The lid of a pool robot swings open on two arms, and we need the arm. It joins the lid to a 5 mm stainless pin and also stops the lid at 95°.

Measure from the pin's axis, with the lid shut. The lid is moulded in ASA. It offers a flat seat 36 mm above the axis, 20 mm wide, from 19 to 46 mm ahead, with two pegs of 3.3 mm, 32 mm ahead and 8.55 mm apart. The seat is the edge of a hollow frame, with walls of 1.7 mm and a rib of 1.6 mm along its middle. The body's deck has its top 14 mm above the axis. The arm rises through a notch in it, 21.2 mm wide and open ahead, whose rear edge is 2 mm behind the axis and may serve as the stop. Only 9 mm is free below the axis.

Someone may lean on the open lid: 13 N at 298 mm from the axis tips the robot, shared by two arms. Sun and chlorine; 60,000 a year.

The arm is moulded in ASA like the lid, so the two can be welded by ultrasound. Flat on flat, nothing would melt first to start a sound weld, so the root plate has two ridges, 0.4 mm high and 0.8 mm wide at the foot. They run across the arm and melt into the front and rear walls of the lid's frame, 25.3 mm apart. Ridges along the sides would catch in the arm's mould, which opens sideways. The arm's root plate, 2.4 mm thick, has two 3.7 mm holes for the lid's pegs, which place it for the weld.

From the pin the arm first runs forward, below the deck's level, and then turns up to the lid. That bend lets it swing up through the notch. The top of the forward stretch lies 0.8 mm above the axis, the height at which it lands flat on the notch's rear edge at 95°. The lowest point is about 8 mm under the axis.

It is 20 mm wide, which leaves 0.6 mm each side in the notch. Two grooves leave three ribs of 2.9 mm on a 2.4 mm web, so there is no thick mass to sink. Leaning on the lid gives each arm 13 × 0.298 / 2 = 1.9 N·m. On a section of about 127 mm³ at the stop that is 15 MPa, well within ASA's strength. At the weld it is at most 1.9 / 0.0253 = 75 N on each ridge's 20 × 0.8 = 16 mm², or about 5 MPa.

CAD program (build123d, mm):

```python
"""Hinge arm. About the hinge's axis."""

from math import acos, cos, radians, sin, tan
from build123d import *

DRAFT = 0.7
LID_OPENS, HINGE_Y, HINGE_Z = 95, -136, -14  # degrees; the axis, from the robot's middle and the deck's top, as are the places below
ARM_W = 20
ARM_RIB = 2.9
ARM_WEB = 2.4
ARM_NOTCH_Y = -138
ARM_SEAT, ARM_REAR, ARM_FRONT, ARM_KNEE, ARM_T, KNUCKLE_R = 22, -117, -90, -113, 9, 5
ARM_GROOVE_XS = [s * (ARM_W - ARM_RIB) / 4 for s in (1, -1)]
ARM_PEG_D, ARM_PEG_Y = 3.4, -104  # two pegs locate each arm for welding
ARM_RIDGE_H, ARM_RIDGE_IN = 0.4, 0.85  # two ridges across the root melt first; they lie so far in, on the middle of the frame's walls
HINGE_PIN_D = 5


def grown(points, by):
    """The polygon moved outward; a third number is a corner's radius."""
    spots = [Vector(p[0], p[1]) for p in points]
    turn = 1 if sum(a.cross(b).Z for a, b in zip(spots, spots[1:] + spots[:1])) > 0 else -1
    out = []
    for k, p in enumerate(points):
        a, b = (spots[k] - spots[k - 1]).normalized(), (spots[(k + 1) % len(spots)] - spots[k]).normalized()
        moved = spots[k] + Vector(a.Y + b.Y, -a.X - b.X) * (turn * by / (1 + a.dot(b)))
        convex = 1 if a.cross(b).Z * turn > 0 else -1
        out.append((moved.X, moved.Y, max(p[2] + convex * by, 0.3) if len(p) > 2 and p[2] else 0))
    return out


def outline(points, on=Plane.XY):
    """A closed wire through the corners, each rounded by its third number."""
    spots, corners = [Vector(p[0], p[1]) for p in points], []
    for k, p in enumerate(points):
        a, b = (spots[k - 1] - spots[k]).normalized(), (spots[(k + 1) % len(spots)] - spots[k]).normalized()
        radius, half = p[2] if len(p) > 2 else 0, acos(max(-1, min(1, a.dot(b)))) / 2
        if radius:
            leg = radius / tan(half)
            corners.append([spots[k] + a * leg, spots[k] + (a + b).normalized() * (radius / sin(half) - radius), spots[k] + b * leg])
        else:
            corners.append([spots[k]])
    edges = []
    for this, following in zip(corners, corners[1:] + corners[:1]):
        this, following = ([on.from_local_coords(p) for p in c] for c in (this, following))
        if len(this) == 3:
            edges.append(Edge.make_three_point_arc(*this))
        edges.append(Edge.make_line(this[-1], following[0]))
    return Wire(edges)


def prism(points, start, end, draft=0.0, on=Plane.XY):
    """The outline at start, drawn to end; it narrows on the way by the draft."""
    first = outline(points, on.offset(start))
    if not draft:
        return Solid.extrude(Face(first), on.z_dir * (end - start))
    return Solid.make_loft([first, outline(grown(points, -abs(end - start) * tan(radians(draft))), on.offset(end))], ruled=True)


def pin(at, way, d, length, draft=DRAFT):
    """A round boss or hole that narrows from its root."""
    on = Plane(at, z_dir=way)
    return Solid.make_cone(d / 2, d / 2 - length * tan(radians(draft)), length, on) if draft else Solid.make_cylinder(d / 2, length, on)


UP = (0, 0, 1)
RIGHT = (1, 0, 0)
BACK = (0, -1, 0)
ACROSS = Plane.YZ  # outlines in y and z, drawn along x
ALONG = Plane((0, 0, 0), x_dir=(1, 0, 0), z_dir=BACK)  # outlines in x and z, drawn toward the rear
CUT = Mode.SUBTRACT


def mirrored(shape, about=Plane.YZ):
    return [shape, shape.mirror(about)]


def arm_side():
    """The hinge arm from the side, about the hinge's axis: knuckle, spoke, knee and the root that widens into the lid. The spoke's top meets the deck when the lid is open."""
    r, seat, rear, front, knee = KNUCKLE_R, ARM_SEAT - HINGE_Z, ARM_REAR - HINGE_Y, ARM_FRONT - HINGE_Y, ARM_KNEE - HINGE_Y
    stop = (HINGE_Y - ARM_NOTCH_Y) * sin(radians(LID_OPENS)) - HINGE_Z * cos(radians(LID_OPENS))
    top = [(rear, seat), (rear - 1.5, stop + 4, 3), (rear - 3.2, stop, 1), (2 * r, stop, 4), (r - 1.5, r, 4), (-r, r, r - 0.3)]
    ridges = [(y + u, seat + v) for y in (front - ARM_RIDGE_IN, rear + ARM_RIDGE_IN) for u, v in ((ARM_RIDGE_H, 0), (0, ARM_RIDGE_H), (-ARM_RIDGE_H, 0))]
    return [*top, (-r, stop - ARM_T + 0.8, r - 0.4), (knee, stop - ARM_T, 9), (front - 3.5, 15, 14), (front, seat), *ridges]


def arm_grooves():
    """They leave three ribs on a web that follows the arm's back, and a plate under its root."""
    (rear, seat), _, (heel, stop, _), *_ = arm_side()
    side = [(-10, -60), (-10, -KNUCKLE_R), (3, -KNUCKLE_R, 3), (KNUCKLE_R + 1.5, stop - ARM_WEB, 2), (heel + 2, stop - ARM_WEB, 2), (rear + ARM_WEB - 1.3, stop + 3, 4), (rear + ARM_WEB, seat - ARM_WEB, 1.2), (60, seat - ARM_WEB), (60, -60)]
    half = (ARM_W - 3 * ARM_RIB) / 4
    return [prism(side, x - 4, x + 4, on=ACROSS) & prism([(x - half - 0.7, -59), (x + half + 0.7, -59), (x + half - 0.25, seat), (x - half + 0.25, seat)], 9, -59, on=ALONG) for x in ARM_GROOVE_XS]


def arm_peg_holes(length):
    return [pin((x, ARM_PEG_Y - HINGE_Y, ARM_SEAT - HINGE_Z - ARM_WEB - 1), UP, ARM_PEG_D + 0.3, length, 0) for x in ARM_GROOVE_XS]


side = arm_side()
drafted = grown(side, -0.11)
with BuildPart() as arm:
    add(Solid.make_loft([outline(points, ACROSS.offset(x)) for points, x in ((drafted, -ARM_W / 2), (side, 0), (drafted, ARM_W / 2))], ruled=True))
    add(arm_grooves(), mode=CUT)
    add([*mirrored(pin((0, 0, 0), RIGHT, HINGE_PIN_D + 0.2, ARM_W / 2 + 1, -0.6)), *arm_peg_holes(5)], mode=CUT)

result = arm.part
```
